- Outer half of a toy robot's right thigh; the thigh swings 13 degrees each way.
- Datum: x outward from the robot's middle plane; y back and z up from the hip axis, in mm.
- Hip: a 5 mm steel axle comes from the other leg and ends at x = 41.4. Its last 6 are knurled, and this piece must hold it.
- Knee: a 3 mm pin at z = -51. The shin's lug faces this half at x = 53.7.
- Inner half: it meets this one on a plane from x = 38 at z = -60 to 31.5 at z = 16. Its screw bosses, 5.2 across, end at x = 35, at (y, z) = (-14, -16) and (-2, -27), for 2.6 x 8 screws.
- A link, 3 thick with an 8 wide rear rib, runs inside on x = 37.5, from a pivot at (12, 7) down past the knee.
- Outer pad: 2.6 pegs at (7, -18) and (-7, -9); snap hooks 5 wide at (-10.5, -30.1) and (-1.5, 8.7).
- Torso floor: z = 18.4.
- Load: 20 N at the foot, 158 below the hip.
- 100,000 a year.

The axle decides this half. It has to stay in for the life of the toy, yet go in with one push. I give it a blind seat: 6 mm of bore, tapered for draft from 5.01 mm to 4.90 mm at its floor, grips the knurl, and a wider mouth guides it in. The closed end hides the steel. Left solid, that end would be 5 mm of ABS, two and a half times the wall: it would sink, might hold voids next to the seat, and would slow every shot. So I core it from outside, 6 mm across and down to x = 43.8, which leaves a 2 mm floor; the pad covers the hole.

The piece is white ABS, moulded with its pull along the axle, so hip seat, knee bore, screw tubes and pad holes all draw the same way. The wall is 2 mm. Screwed to its mate it makes a deep box, and the load from the foot, at most 3.2 N m, bends it little.

The knee boss ends 1.7 mm from the link's middle, which leaves 0.2 mm of play beside the link. Its outer face stops 0.2 mm short of the shin's lug. The rear is cut away at top and bottom where the link and its rib swing.

Screws go in from outside, under the pad. Two windows take the pad's hooks, each with a ledge behind it for the barb, so the pad unclips to reach the screws.

The model, in FreeCAD:

```python
"""Right outer thigh.

Drawn with x outward and z up from the ground; the hip axis, the brief's datum, lies at y = 3, z = 158. The last line mirrors the piece to the robot's right, where x is negative."""

import math
import FreeCAD as App
import Part
from FreeCAD import Vector


def tan(degrees):
    return math.tan(math.radians(degrees))


def rect(u0, u1, v0, v1):
    return [(u0, v0), (u1, v0), (u1, v1), (u0, v1)]


WALL = 2.0  # shells
GAP = 0.15  # under a piece of trim
PLAY = 0.2  # at running faces
DRAFT = 0.75  # bosses, ribs and cut edges
SKIN_DRAFT = 2.5  # sculpted faces, at their parting
KNURL_SEAT = 0.985  # a hole for a knurled pin, as a share of the pin
PEG_D = 2.6
HOOK_L, HOOK_W, HOOK_T, HOOK_BARB = 8, 5, 1.3, 0.6  # snap hooks
SPIGOT = 1.0  # a screw boss enters its mate so far
SEAT = 1.6  # plastic under a screw's head
SCREW = dict(d=2.6, length=8, head=4.9, high=2.15, pilot=2.1, clear=2.8, boss=5.2, well=5.4, tube=8.0)  # pan-head tapping screw 2.6 x 8
LEG_X = 37.5
LEG_Y = 3
HIP, KNEE = (LEG_Y, 158), (LEG_Y, 107)
THIGH_PARTING = (38, 31.5)
THIGH_OUT_ROWS = [  # z, then (y, x) from front to back
    (98, (-5, 47), (-2, 53.5), (8, 53.5), (10, 47)),
    (106, (-11, 47), (-7, 53.5), (12, 53.5), (16, 47)),
    (119, (-20, 46), (-11, 53.5), (13, 53.5), (21, 46)),
    (135, (-24, 45), (-13, 52.5), (14, 52.5), (23, 45)),
    (149, (-24, 43), (-12, 50.5), (14, 50.5), (23, 44)),
    (161, (-21, 39), (-10, 45.5), (14, 45.5), (22, 41)),
    (171, (-13, 37), (-7, 41.5), (12, 41.5), (17, 38)),
    (174, (-7, 34), (-4, 36), (9, 36), (12, 34))]
CREASE = 1.8  # the length over which the corners are rounded
PIN = dict(d=3, head=5, high=1, long=45, short=12, knurl=6, edge=0.3)  # the long ones, at knee and ankle, have no head: a stud or cap is pressed on each end
BORE = PIN["d"] + PLAY
GRIP = 3  # of a knurl in its seat
PIVOT_BOSS = 7.4
HIP_AXLE = dict(d=5, head=7.6, high=1.5, long=85, knurl=6, edge=0.4)  # through both thighs and the pelvis; its knurl sits in the right thigh
HIP_HEAD_X = 43.6
HIP_BOSS = 9.2
KNEE_WIDTH = 16  # half of the thigh, between the shin's lugs
THIGH_SCREWS = [(-11, 142), (1, 131)]  # under the pad
THIGH_JOINT = 35
THIGH_NOTCH = [(6.5, 178), (8, 166), (11.5, 157), (30, 156), (30, 178)]  # for the inner link
PAD_PEGS = [(10, 140), (-4, 149)]
PAD_HOOKS = [(-7.5, 127.9, -1), (1.5, 166.7, 1)]  # y, z, the way the barb points: the pad unclips, for the screws under it
LINK_OFFSET = (12, 7)  # the inner link's pivots, from hip and ankle: it keeps the foot level and leads the knee
LINK_TOP = (HIP[0] + LINK_OFFSET[0], HIP[1] + LINK_OFFSET[1])
LINK_T = 3
LINK_RIB = (8, 1.6, 52, 158)  # along its rear edge, against buckling: wide, thick; z from, to
LINK_FACE = LINK_T / 2 + PLAY


def spot(at, level):
    """The point at that level along x; "at" holds y and z."""
    return Vector(level, *at)


def rod(at, d, start, end, draft=0.0):
    """A round boss or hole along x: d across at its start, growing by the draft toward its end."""
    length, way = abs(end - start), Vector(math.copysign(1, end - start), 0, 0)
    if not draft:
        return Part.makeCylinder(d / 2, length, spot(at, start), way)
    return Part.makeCone(d / 2, d / 2 + length * tan(draft), length, spot(at, start), way)


def grown(points, by):
    """The polygon with every side moved outward."""
    turn = math.copysign(1, sum(a[0] * b[1] - b[0] * a[1] for a, b in zip(points, [*points[1:], points[0]])))
    out = []
    for a, p, b in zip([points[-1], *points], points, [*points[1:], points[0]]):
        m, n = (Vector(q[1] - o[1], o[0] - q[0], 0).normalize() * turn for o, q in ((a, p), (p, b)))
        step = (m + n) * (by / (1 + m.dot(n)))
        out.append((p[0] + step.x, p[1] + step.y))
    return out


def ring(points, level):
    """A closed outline at that level."""
    return Part.makePolygon([spot(p, level) for p in [*points, points[0]]])


def slab(points, start, end, draft=DRAFT):
    """A rib, pad or window: the outline at its start, growing by the draft toward its end."""
    return Part.makeLoft([ring(points, start), ring(grown(points, abs(end - start) * tan(draft)), end)], True, True)


def turned(at, profile):
    """A solid of revolution from (radius, level) points."""
    face = Part.Face(Part.makePolygon([spot((at[0] + r, at[1]), level) for r, level in [*profile, profile[0]]]))
    return face.revolve(spot(at, 0), Vector(1, 0, 0), 360)


def even(rows):
    """Rows at even steps, on curves that pass through the given ones and never overshoot them."""
    steps = [math.hypot(b[0] - a[0], max(abs(v - u) for u, v in zip(a[1:], b[1:]))) for a, b in zip(rows, rows[1:])]
    rates = [[(v - u) / h for u, v in zip(a, b)] for a, b, h in zip(rows, rows[1:], steps)]
    slopes = [rates[0], *([2 * p * q / (p + q) if p * q > 0 else 0 for p, q in zip(a, b)] for a, b in zip(rates, rates[1:])), rates[-1]]
    out, count = [], 2 * len(rows) + 2
    for i in range(count):
        s, k = i * sum(steps) / (count - 1), 0
        while k < len(steps) - 1 and s > steps[k]:
            s, k = s - steps[k], k + 1
        t, h = s / steps[k], steps[k]
        out.append([(1 + 2 * t) * (1 - t) ** 2 * a + t * (1 - t) ** 2 * h * p + t * t * (3 - 2 * t) * b + t * t * (t - 1) * h * q for a, b, p, q in zip(rows[k], rows[k + 1], slopes[k], slopes[k + 1])])
    return out


def mid(s):
    """The parting's height at z = s."""
    first, last = THIGH_OUT_ROWS[0][0], THIGH_OUT_ROWS[-1][0]
    return THIGH_PARTING[0] + (THIGH_PARTING[1] - THIGH_PARTING[0]) * (s - first) / (last - first)


def table(off, ends):
    """The rows moved out by "off" square to the skin, and shortened at each end."""
    spans = [(s, min(u for u, _ in c), max(u for u, _ in c), max(h - mid(s) for _, h in c)) for s, *c in THIGH_OUT_ROWS]
    flat = []
    for k, (s, *corners) in enumerate(THIGH_OUT_ROWS):
        a, b, (_, u0, u1, top) = spans[max(k - 1, 0)], spans[min(k + 1, len(spans) - 1)], spans[k]
        d0, d1, dh = (off * min(math.hypot(1, (b[i] - a[i]) / (b[0] - a[0])), 2.2) for i in (1, 2, 3))
        wide, high = max(1 + (d0 + d1) / (u1 - u0), 0.1), max(1 + dh / top, 0.1)
        flat.append([s, *(v for u, h in corners for v in ((u0 + u1 + d1 - d0) / 2 + (u - (u0 + u1) / 2) * wide, (h - mid(s)) * high))])
    for way, short in zip((1, -1), ends):
        flat = flat[::way]
        s = flat[0][0] + way * short
        while way * (flat[1][0] - s) < 0.5:
            flat.pop(0)
        t = max((s - flat[0][0]) / (flat[1][0] - flat[0][0]), 0)
        flat[0] = [s, *(u + (v - u) * t for u, v in zip(flat[0][1:], flat[1][1:]))]
        flat = flat[::way]
    return even(flat)


def section(row, lean, reach):
    """The outline of one row: a curve over the skin, closed by straight lines."""
    s, corners = row[0], list(zip(row[1::2], row[2::2]))
    (u0, h0), (u1, h1) = corners[0], corners[-1]
    corners = [(u0 - tan(SKIN_DRAFT) * h0, 0), *corners, (u1 + tan(SKIN_DRAFT) * h1, 0)]

    def place(u, h):
        return Vector(h + mid(s), u, s + lean * h)

    def near(p, q):
        return p + (q - p) * min(CREASE / (q - p).Length, 0.4)

    points = [place(*c) for c in corners]
    poles = [points[0]]
    for a, p, b in zip(points, points[1:], points[2:]):
        poles += [near(p, a), p, near(p, b)]
    poles.append(points[-1])
    degree = 3
    spans = len(poles) - degree
    curve = Part.BSplineCurve()
    curve.buildFromPolesMultsKnots(poles, [degree + 1] + [1] * (spans - 1) + [degree + 1], list(range(spans + 1)), False, degree)
    base = [points[-1], *([place(corners[k][0], -reach) for k in (-1, 0)] if reach else []), points[0]]
    return Part.Wire([curve.toShape(), *(Part.makeLine(a, b) for a, b in zip(base, base[1:]))])


def thigh_out(off=0.0, ends=(0.0, 0.0), reach=0.0):
    """The body, grown by "off"; it reaches so far past its parting. Both end faces lean in, for draft."""
    rows = table(off, ends)
    first, last = rows[0][0], rows[-1][0]
    return Part.makeLoft([section(r, tan(1.2) * (first + last - 2 * r[0]) / (last - first), reach) for r in rows], True, False, False, 8)


skin = thigh_out()
room = thigh_out(-WALL, (-1.0, WALL), 1.0)  # open at the knee
limit = thigh_out(-WALL / 2, (-1.0, WALL / 2), 45.0)


def within(*features):
    """Bosses and ribs, cut off in the middle of the wall."""
    return [solid for feature in features for solid in feature.common(limit).Solids]


def top(at):
    """The skin's height over a point."""
    return max(v.X for v in Part.makeLine(spot(at, 0), spot(at, 100)).common(skin).Vertexes)


def head_tube(at, joint, wall):
    """The tube that a screw's head sinks into; it reaches over the end of the nut boss."""
    return rod(at, SCREW["tube"], joint - SPIGOT, wall + 6, DRAFT)


def head_well(at, joint, wall):
    socket, clear, well = SCREW["boss"] / 2 + 0.1, SCREW["clear"] / 2, SCREW["well"] / 2
    mouth, seat, out = joint - (SPIGOT + 0.1), joint + SEAT, wall + 8
    return turned(at, [(0, mouth), (socket + 0.2, mouth), (socket, joint), (clear, joint), (clear, seat), (well, seat), (well + (out - seat) * tan(DRAFT), out), (0, out)])


def pin_seat(at, floor, mouth, d, grip):
    """A hole along x for a knurled pin: tight at its floor, with a lead-in."""
    way, r, clear = math.copysign(1, mouth - floor), d * KNURL_SEAT / 2, (d + PLAY) / 2
    lean = (grip - GRIP) * tan(0.55)  # a deep seat needs draft
    return turned(at, [(0, floor), (r - lean / 2, floor), (r + 1.5 * lean, floor + way * grip), (clear, floor + way * (grip + 0.3)), (clear + (abs(mouth - floor) - grip) * tan(DRAFT), mouth), (0, mouth)])


def pin_bore(at, mouth, end, d):
    """A hole along x that a pin runs through, with a lead-in at both ends."""
    way, r, wide = math.copysign(1, end - mouth), d / 2, d / 2 + abs(end - mouth) * tan(0.55)
    return turned(at, [(0, mouth), (r + 0.4, mouth), (r, mouth + way * 0.4), (wide, end - way * 0.3), (wide + 0.3, end), (0, end)])


half = skin.cut(room)

# the knee, the hip's boss, and room for the inner link
half = half.fuse(within(
    rod(KNEE, PIVOT_BOSS, LEG_X + LINK_FACE, LEG_X + 30, DRAFT),
    rod(HIP, HIP_BOSS + 1.4, mid(HIP[1]) + 0.2, LEG_X + 30, DRAFT)))
half = half.cut(slab(THIGH_NOTCH, LEG_X - 8, LEG_X + 30, -DRAFT))
knee_room = slab([(LEG_Y - 6, 90), (28, 90), (28, 123), (12, 123), (LEG_Y - 6, 100)], LEG_X - 2, LEG_X + LINK_FACE + 0.6, -2)
half = half.cut(knee_room.cut(rod(KNEE, PIVOT_BOSS + 2, 0, 60)))
half = half.cut(slab(rect(LINK_TOP[0] - 2, 28, 90, 128), LEG_X - 3, LEG_X + LINK_RIB[0] / 2 + 0.6, -2))
half = half.cut(pin_bore(KNEE, LEG_X + KNEE_WIDTH, LEG_X + LINK_FACE, BORE))
half = half.cut(rod(KNEE, BORE + 0.8, LEG_X + KNEE_WIDTH, LEG_X + 25))

half = half.fuse(within(*(head_tube(at, THIGH_JOINT, top(at)) for at in THIGH_SCREWS)))
for at in THIGH_SCREWS:
    half = half.cut(head_well(at, THIGH_JOINT, top(at)))

for y, z, way in PAD_HOOKS:  # a window for the hook, and a ledge for its barb
    catch, wide = top((y, z)) + 2 * GAP - HOOK_L, HOOK_W / 2 + PLAY
    half = half.fuse(within(slab(rect(y - wide - 1, y + wide + 1, z, z + way * 1.7), catch, 60)))
    half = half.cut(slab(rect(y - wide, y + wide, z - way * (HOOK_T + HOOK_BARB + PLAY), z + way * PLAY), catch - 1, 60, 0.55))
for at in PAD_PEGS:
    half = half.cut(rod(at, PEG_D + PLAY, top(at) + 4, top(at) - 7))

floor = HIP_AXLE["long"] - HIP_HEAD_X + 0.4
half = half.cut(pin_seat(HIP, floor, 30, HIP_AXLE["d"], HIP_AXLE["knurl"]))
half = half.cut(rod(HIP, 6, floor + WALL, 55, DRAFT))  # cores the seat's closed end from outside, under the pad

result = half.removeSplitter().mirror(Vector(0, 0, 0), Vector(1, 0, 0))
Part.show(result)
```
